On the mast of a welding cart, a wire drive and a gas valve (2.4 kg together) need a carrier that their cover closes. The datum is the middle of the cable hole in the mast bracket's face; heights run up the mast. The hole's bush has a 41 mm rim, 1.5 mm proud. The bracket is 80 mm wide and has M5 threads 22 mm to each side, 24 and 124 mm up. The drive's M3 screws are 49 mm to each side, 48 and 144 up. The valve's are 49 to the left as you face the cover, 18 below and 18 above. The cover is 117 mm wide inside, reaches from 32 below to 174 above, and its front's inner face is 127.5 mm out from the bracket. It takes M3 screws 25 mm to each side, 20 below and 162 up. Wire enters at the bottom, 30 mm out, in a 16 mm guide. A hose with a 48 mm coupling goes in at the top, 66 mm out, through a bush. Make 200 a year for a dusty workshop.

The cover brings its own sides, so the carrier can be an open channel. Drive and valve slide in from the side, for the drive is 180 mm tall and the front lips leave 166 mm. Their screws go in from the front; the valve's lower one lies behind the lip, 6 mm below its edge, and takes a ball-ended key. One strip of 1.5 mm DC01 is laser cut and folded into a back, a floor, a roof and two 20 mm lips, then tumbled and powder coated.

It is 116.4 mm wide, which leaves the cover 0.3 mm on each side. The lips give the cover's screws something to pull on.

Sheet this thin holds only three turns of M3, so all ten M3 points are 4.2 mm holes for press-in nuts. The nuts go in before the powder coat, which would narrow the holes, and their threads are plugged for it. The four bracket screws pass 6 mm holes.

The cable opening is 44 mm, so the back lies flat on the bracket round the bush's 41 mm rim. The floor has a 20 mm hole for the tilted wire guide. The roof has a 56 mm one, which still passes the 48 mm coupling with a bush in it.

The part in CadQuery (millimetres):

```python
"""Feeder case. The brief's datum lies at x 0, y 76, z 500; x points left as you face the cover."""

import math
import cadquery as cq

SKIN = 1.5
FEEDER_X, FEEDER_Y, FEEDER_Z = 60, (76, 205), (468, 674)  # y out of the mast's back, z up along it
FEEDER_INLET, WIRE_TILT, FEEDER_WAY = 106, 10, 500
HOSE_WAY_D = 56
SHANK = {3: 4.2, 5: 6.4, 6: 8.7}  # of self-clinching nuts


def mirrored(*values):
    return [s * v for v in values for s in (1, -1)]


FEEDER_WAY_D = 36

FEEDER_SCREWS = [(x, z) for x in mirrored(22) for z in (FEEDER_Z[0] + 56, FEEDER_Z[1] - 50)]
DRIVE_SCREWS = [(x, z) for x in mirrored(49) for z in (FEEDER_Z[0] + 80, FEEDER_Z[1] - 30)]
VALVE_SCREWS = [(49, FEEDER_Z[0] + z) for z in (14, 50)]
COVER_SCREWS = [(x, z) for x in mirrored(25) for z in (FEEDER_Z[0] + 12, FEEDER_Z[1] - 12)]
FEEDER_OUTLET = FEEDER_INLET + (FEEDER_Z[1] - FEEDER_Z[0]) * math.tan(math.radians(WIRE_TILT))

(y0, y1), (z0, z1), x = FEEDER_Y, FEEDER_Z, FEEDER_X - SKIN - 0.3
front = y1 - SKIN
depth, height = front - y0, z1 - z0
middle = (0, (y0 + front) / 2, (z0 + z1) / 2)

# Folded sheet: back, floor and roof, with a 20 mm lip at the front of floor and roof
cavity = (
    cq.Workplane("YZ", origin=middle)
    .rect(depth - 2 * SKIN, height - 2 * SKIN)
    .extrude(FEEDER_X, both=True)
    .edges("|X")
    .fillet(SKIN)
)
opening = cq.Workplane("XY", origin=(0, front, middle[2])).box(2 * FEEDER_X, 4 * SKIN, height - 2 * 20)
# The lips and their bends stand 2 mm in from the sides
lip_sides = (
    cq.Workplane("XY", origin=(0, 0, z0))
    .pushPoints([(side, front) for side in mirrored(x)])
    .rect(2 * 2, 4 * SKIN)
    .extrude(height)
)
case = (
    cq.Workplane("YZ", origin=middle)
    .rect(depth, height)
    .extrude(x, both=True)
    .edges("|X")
    .fillet(2 * SKIN)
    .cut(cavity)
    .cut(opening)
    .cut(lip_sides)
)

# Holes in the back
case = (
    case.copyWorkplane(cq.Workplane("XZ", origin=(0, y0 + SKIN, 0)))
    .pushPoints(FEEDER_SCREWS)
    .circle(6 / 2)
    .cutBlind(SKIN)
    .copyWorkplane(cq.Workplane("XZ", origin=(0, y0 + SKIN, 0)))
    .pushPoints([(0, FEEDER_WAY)])
    .circle((FEEDER_WAY_D + 8) / 2)
    .cutBlind(SKIN)
    .copyWorkplane(cq.Workplane("XZ", origin=(0, y0 + SKIN, 0)))
    .pushPoints(DRIVE_SCREWS + VALVE_SCREWS)
    .circle(SHANK[3] / 2)
    .cutBlind(SKIN)
)

# Cover nuts in the lips
case = (
    case.copyWorkplane(cq.Workplane("XZ", origin=(0, front, 0)))
    .pushPoints(COVER_SCREWS)
    .circle(SHANK[3] / 2)
    .cutBlind(SKIN)
)

# Wire outlet in the roof, inlet in the floor
result = (
    case.copyWorkplane(cq.Workplane("XY", origin=(0, FEEDER_OUTLET, z1)))
    .circle(HOSE_WAY_D / 2)
    .cutBlind(-SKIN)
    .copyWorkplane(cq.Workplane("XY", origin=(0, FEEDER_INLET, z0)))
    .circle(20 / 2)
    .cutBlind(SKIN)
)
```
